- Rolling front arm of a robot; carries the wrist and lets two long drive shafts through. Datum: root face on the roll axis, X forward, mm.
- Root: reducer ring, its boss 116 across and 15 long, eight M6 on a 130 circle.
- Needle bearing 72 outside, X 105 to 127. Shaft seal 40 × 7 from X 134, then a ball bearing 37 × 7.
- Wrist centre at X 667; bend axis along Y. Reducer on Y −44: pilot 56, eight M6 on 78. Bearing housing on Y 33: pilot 42, six M4 on 52.
- Shaft cartridge: 55 mm bore, X 602 to the open front at X 717.
- The wrist bends ±125°: stay within 37 mm above and below the axis from 50 to 110 mm behind its centre.
- User's gear: M8 at X 274 and 470, on top.
- Hardest move: 1,800 N m at the root.
- Grease inside, washing outside; light weight matters; 400 a year.

The arm should be light and stiff, with one straight way through it, so I cast it in A356 round a single core. The tube is 94 mm outside with a 7 mm wall. Even the full 1,800 N m of the root would stress it to only 1.8 × 10⁶ / 38,800 = 46 MPa.

Four ribs spread the load from the tube into the wider root. Pockets between them take the heads of the eight root screws.

Towards the wrist the section changes from round to a flattened neck, about 34 to 35 mm above and below the axis, so the wrist can fold back to 125°.

The root is turned first and locates every later set-up, because both ends must share one axis. The two bend-axis seats are cut in one set-up for the same reason. The needle bearing's seat is 0.03 mm tight, as aluminium grows away from steel, with a snap-ring groove behind it.

The model, in CadQuery:

```python
"""Forearm. X counts from a point on the roll axis 558 behind the root face (ROOT_X): take off 558 to get the brief's X."""

import math
import cadquery as cq

FOREARM_LENGTH = 1225
DRAFT = 1.5
STOCK = 3  # machining allowance on castings
LEAD_IN = 0.5
PRESS, DRIVE_FIT = 0.01, 0.03  # interference of a bearing's seat in steel (k5, M7), and of a hub, a drawn cup, a diamond pin's shank or a bearing's seat in aluminium
DOWEL = (6, 16)
HOME_PIN = (4, 6)  # a reamed hole on each side of every axis; at zero a two-pin gauge drops into both
PT_1_8 = 9.7  # JIS B 0203 pipe thread
PITCH = {4: 0.7, 6: 1, 8: 1.25, PT_1_8: 0.9}
CLEAR = {6: 6.6}
R_PILOT, R_CIRCLE, R_COUNT = 116, 130, 8  # R reducer
B_CARRIER, B_INNER_CIRCLE, B_INNER_COUNT, B_INNER_FIRST = 96, 78, 8, 22.5  # B reducer
FLAT_SPIGOT, GREASE_WAY = 56, 4
BEARINGS = {"6805": (25, 37, 7)}
QUILL_BEARING = (58, 72, 22)
SB72_SEAT, SB72_GROOVE, SB72_T = 72, 72.8, 1.5  # flat snap ring in a bore
SNAP_PLAY = 0.1
SHAFT_SEAL = (25, 40, 7)
COLLAR_X = 515
ROOT_X, ROOT_R, ROOT_END, CONE_END, TUBE_R, TUBE_WALL = COLLAR_X + 43, 73, 625, 760, 47, 7
ROOT_FLOOR, ROOT_SEAT, ROOT_WALL_X, TIP_CORE = 598, 616, 692, 44
QUILL_BEARING_X = 663
TUBE_BOSSES, TUBE_BOSS_Z = (832, 1028), 59
NECK_ROWS = [(1045, -47, 47, 47, 2), (1062, -46.5, 46, 46.5, 2), (1085, -43, 40, 41, 2.2), (1110, -37, 33, 35, 2.7), (1135, -37, 31.5, 34, 3.3), (1160, -39.5, 31.5, 34, 3.8),
             (1190, -41.5, 31.5, 34.5, 4), (1215, -41.5, 31.5, 35, 4), (1240, -41, 31.5, 35, 4), (1260, -39.5, 31.5, 34.5, 3.7), (1275, -38, 31.5, 34, 3.4)]
TIP_NEAR = -44
TIP_FAR = 33
TIP_NOSE = 50
TIP_BORE = 55
TIP_FLOOR = -65
CROSS_SPIGOT = 42
CROSS_CIRCLE = 52
SIDES = {"+X": "YZ", "-X": "ZY", "+Y": "ZX", "-Y": "XZ", "+Z": "XY"}  # the plane that faces out of each side


def polar(r, angle, centre=(0, 0)):
    return centre[0] + r * math.cos(math.radians(angle)), centre[1] + r * math.sin(math.radians(angle))


def circle_of(d, count, first=0, centre=(0, 0)):
    return [polar(d / 2, first + 360 * k / count, centre) for k in range(count)]


def point(axis, level, uv):
    """A place across X is given in (y, z), across Y in (x, z), across Z in (x, y)."""
    u, v = uv
    return {"X": (level, u, v), "Y": (u, level, v), "Z": (u, v, level)}[axis]


def outline(plane, corners, origin=(0, 0, 0)):
    """A closed wire through corners (u, v) or (u, v, radius), the first one sharp."""
    wire = cq.Workplane(plane, origin=origin).moveTo(*corners[0])
    for before, here, after in zip(corners, corners[1:], corners[2:] + corners[:1]):
        if len(here) == 2:
            wire = wire.lineTo(*here)
            continue
        p, r = cq.Vector(*here[:2]), here[2]
        a = (cq.Vector(*before[:2]) - p).normalized()
        b = (cq.Vector(*after[:2]) - p).normalized()
        half = a.getAngle(b) / 2
        reach = r / math.tan(half)
        start, end = p + a * reach, p + b * reach
        middle = p + (a + b).normalized() * (r / math.sin(half) - r)
        wire = wire.lineTo(start.x, start.y).threePointArc((middle.x, middle.y), (end.x, end.y))
    return wire.close()


def spin(axis, profile, origin=(0, 0, 0)):
    """Revolves a profile of (radius, level) corners about an axis through the origin given."""
    return outline({"X": "YX", "Y": "XY", "Z": "XZ"}[axis], profile, origin).revolve()


def holes(kind, side, level, centres, d, depth):
    """The tools for a set of equal holes."""
    r, over = d / 2, 0.5
    wall = [(r + LEAD_IN, over), (r + LEAD_IN, 0), (r, -LEAD_IN)] if kind == "seat" else [(r, over)]
    floor = [(r, -depth), (0, -depth)]
    if kind == "tap":
        core, deep = d - PITCH[d], depth + 3 * PITCH[d]
        floor = [(r, -depth), (core / 2, -depth), (core / 2, -deep), (0, -deep)]
    tool = cq.Workplane("XZ").polyline([(0, over)] + wall + floor).close().revolve().val()
    return cq.Compound.makeCompound(
        [tool.moved(cq.Plane.named(SIDES[side], point(side[1], level, c)).location) for c in centres]
    )


def dowel_holes(side, level, centres, pin=DOWEL):
    return holes("ream", side, level, centres, pin[0], pin[1] / 2 + 1)


def home_hole(side, level, centre):
    return holes("ream", side, level, [centre], *HOME_PIN)


def neck_section(x, near, far, half, fullness):
    """A closed curve across X between an ellipse (fullness 2) and a rectangle, in two halves that lean in from the parting."""
    middle, wide, edges = (near + far) / 2, (far - near) / 2, []
    lean = math.tan(math.radians(DRAFT)) * half * (fullness - 2) / 2
    for high in (half, -half):
        fine = []
        for k in range(201):
            c, s = polar(1, 0.9 * k)
            rise = abs(s) ** (2 / fullness) if 0 < k < 200 else 0
            fine.append(cq.Vector(x, middle + (wide - lean * rise) * math.copysign(abs(c) ** (2 / fullness), c), high * rise))
        run = [0]
        for a, b in zip(fine, fine[1:]):
            run.append(run[-1] + (b - a).Length)
        points = [fine[0]]
        for k in range(1, 12):
            s = run[-1] * k / 12
            i = max(j for j, length in enumerate(run) if length <= s)
            points.append(fine[i] + (fine[i + 1] - fine[i]) * ((s - run[i]) / (run[i + 1] - run[i])))
        points.append(fine[-1])
        ways = [cq.Vector(0, -lean, way * high).normalized() * (run[-1] / 12) for way in (1, -1)]
        edges.append(cq.Edge.makeSpline(points, tangents=ways, parameters=list(range(13)), scale=False))
    return cq.Wire.assembleEdges(edges)


WRIST_AT = (FOREARM_LENGTH, 0)
SET_SCREW, SET_SCREW_X = (8, 16, 2), -42  # ISO 4027: thread, length, flat of the point; the B carrier covers it
R_INLET, R_INLET_Y = (ROOT_WALL_X - 4, 0), 64  # ahead of the needle bearing, so that fresh grease passes it and the whole reducer
QUILL_BEARING_END = QUILL_BEARING_X + QUILL_BEARING[2]
ROOT_SCREWS = circle_of(R_CIRCLE, R_COUNT, 180 / R_COUNT)
CROSS_SCREWS = [polar(CROSS_CIRCLE / 2, a, WRIST_AT) for a in (60, 90, 120, 240, 270, 300)]
CROSS_WAYS = circle_of(CROSS_CIRCLE, 2, 0, WRIST_AT)  # grease from the forearm's tip to the gear cover
FOREARM_HOLES = {
    "reducer pilot": holes("seat", "-X", ROOT_X, [(0, 0)], R_PILOT, 17),
    "needle bearing": holes("seat", "-X", QUILL_BEARING_X - 6, [(0, 0)], QUILL_BEARING[1] - DRIVE_FIT, QUILL_BEARING[2] + 6),
    "relief": holes("seat", "-X", QUILL_BEARING_END, [(0, 0)], 64, ROOT_WALL_X - QUILL_BEARING_END),
    "seal seat": holes("seat", "-X", ROOT_WALL_X, [(0, 0)], *SHAFT_SEAL[1:]),
    "steady seat": holes("seat", "-X", ROOT_WALL_X + SHAFT_SEAL[2], [(0, 0)], BEARINGS["6805"][1] - 2 * PRESS, BEARINGS["6805"][2] + 1),
    "root screws": holes("drill", "-X", ROOT_X, ROOT_SCREWS, CLEAR[6], ROOT_SEAT - ROOT_X + 1),
    "nose bore": holes("seat", "+X", FOREARM_LENGTH + TIP_NOSE, [(0, 0)], TIP_BORE, TIP_NOSE - TIP_FLOOR),
    "set screw": holes("tap", "-Y", TIP_NEAR, [(FOREARM_LENGTH + SET_SCREW_X, 0)], SET_SCREW[0], 20),
    "root dowel": dowel_holes("-X", ROOT_X, [(R_CIRCLE / 2, 0)]),
    "B carrier dowel": dowel_holes("-Y", TIP_NEAR, [polar(B_INNER_CIRCLE / 2, 0, WRIST_AT)]),
    "R home": home_hole("+Z", ROOT_R + 7, (ROOT_X + 22, 0)),
    "B home": home_hole("+Z", B_CARRIER / 2, (FOREARM_LENGTH, -33)),
    "B carrier pilot": holes("seat", "-Y", TIP_NEAR, [WRIST_AT], FLAT_SPIGOT, -TIP_NEAR - 8),
    "B carrier screws": holes("tap", "-Y", TIP_NEAR, circle_of(B_INNER_CIRCLE, B_INNER_COUNT, B_INNER_FIRST, WRIST_AT), 6, 13),
    "cross housing pilot": holes("seat", "+Y", TIP_FAR, [WRIST_AT], CROSS_SPIGOT, TIP_FAR - 12),
    "cross housing screws": holes("tap", "+Y", TIP_FAR, CROSS_SCREWS, 4, 10),
    "grease ways": holes("drill", "+Y", TIP_FAR, CROSS_WAYS, 5, 8),
    "R grease inlet": holes("tap", "+Y", R_INLET_Y, [R_INLET], PT_1_8, 10),
    "R grease way": holes("drill", "+Y", R_INLET_Y, [R_INLET], GREASE_WAY, 34),
    "equipment bosses": holes("tap", "+Z", TUBE_BOSS_Z, [(x, 0) for x in TUBE_BOSSES], 8, 10),
}


def forearm_skin():
    tube = [(x, -r, r, r, 2) for x, r in ((ROOT_END - 5, 57), (660, 54), (700, 50.5), (735, 48), (CONE_END + 10, TUBE_R), *((x, TUBE_R) for x in (810, 860, 910, 960, 1000, 1025)))]
    rib = (
        outline("XZ", [(ROOT_X + 4, 40), (ROOT_X + 4, ROOT_R + 7), (608, ROOT_R + 7, 20), (ROOT_END, ROOT_R, 20), (CONE_END + 25, TUBE_R - 5), (CONE_END + 25, 30)])
        .extrude(8, both=True)
        .faces("<Y or >Y")
        .edges()
        .filter(lambda e: e.BoundingBox().zmin > 41)
        .fillet(5)
    )
    root = (
        spin("X", [(0, ROOT_X), (ROOT_R, ROOT_X), (ROOT_R, ROOT_END - 1, 2), (50, ROOT_END), (0, ROOT_END)])
        .faces("<X")
        .edges()
        .chamfer(LEAD_IN)
    )
    skin = cq.Workplane(obj=cq.Solid.makeLoft([neck_section(*row) for row in tube + NECK_ROWS])).union(root)
    for a in (0, 90, 180, 270):
        skin = skin.union(rib.rotate((0, 0, 0), (1, 0, 0), a))
    for x in TUBE_BOSSES:
        skin = skin.union(spin("Z", [(0, 36), (24, 36), (11, TUBE_BOSS_Z, 3), (0, TUBE_BOSS_Z)], (x, 0, 0)))
    wrist = (FOREARM_LENGTH, 0, 0)
    return (
        skin.union(spin("Y", [(0, 44), (14, 44), (11, R_INLET_Y), (0, R_INLET_Y)], (R_INLET[0], 0, 0)))
        .union(spin("Y", [(0, TIP_NEAR), (48, TIP_NEAR), (48, -23, 4), (20, -21), (0, -21)], wrist))
        .union(spin("Y", [(0, 10), (30, 10), (36, 16), (36, TIP_FAR), (0, TIP_FAR)], wrist))
    )


def forearm_room():
    """The way for the quill and the two long shafts."""
    inner, rough, seat, floor = TUBE_R - TUBE_WALL, R_PILOT / 2 - STOCK, QUILL_BEARING_X - 6, FOREARM_LENGTH + TIP_FLOOR
    return spin("X", [(0, ROOT_X - 6), (rough, ROOT_X - 6), (rough, ROOT_FLOOR, 5), (45, ROOT_FLOOR, 3), (43, seat, 4), (29, seat), (29, ROOT_WALL_X - STOCK),
                      (17, ROOT_WALL_X - STOCK), (17, ROOT_WALL_X + 19), (inner, ROOT_WALL_X + 19, 6), (inner, 1055, 60),
                      (25, 1112, 60), (25, floor - 20), (TIP_CORE / 2, floor - 10), (TIP_CORE / 2, floor + STOCK), (24.5, floor + 8), (24.5, FOREARM_LENGTH + TIP_NOSE + 6), (0, FOREARM_LENGTH + TIP_NOSE + 6)])


def head_pocket(y, z):
    """The pocket for a root screw's head."""
    floor = z - math.copysign(6, z)
    return (
        cq.Workplane("XY", origin=((ROOT_SEAT + ROOT_END + 5) / 2, y, floor))
        .rect(ROOT_END + 5 - ROOT_SEAT, 19)
        .extrude(math.copysign(ROOT_R, z) - floor)
        .edges("|Z")
        .fillet(4.5)
    )


forearm = forearm_skin().cut(forearm_room())
for y, z in ROOT_SCREWS:
    forearm = forearm.cut(head_pocket(y, z))
for tools in FOREARM_HOLES.values():
    forearm = forearm.cut(tools)

root_snap = (
    cq.Workplane("YZ", origin=(QUILL_BEARING_X - SB72_T - SNAP_PLAY, 0, 0))
    .circle(SB72_GROOVE / 2)
    .circle(SB72_SEAT - SB72_GROOVE / 2)
    .extrude(SB72_T + SNAP_PLAY)
)
forearm = forearm.cut(root_snap)

result = forearm
```
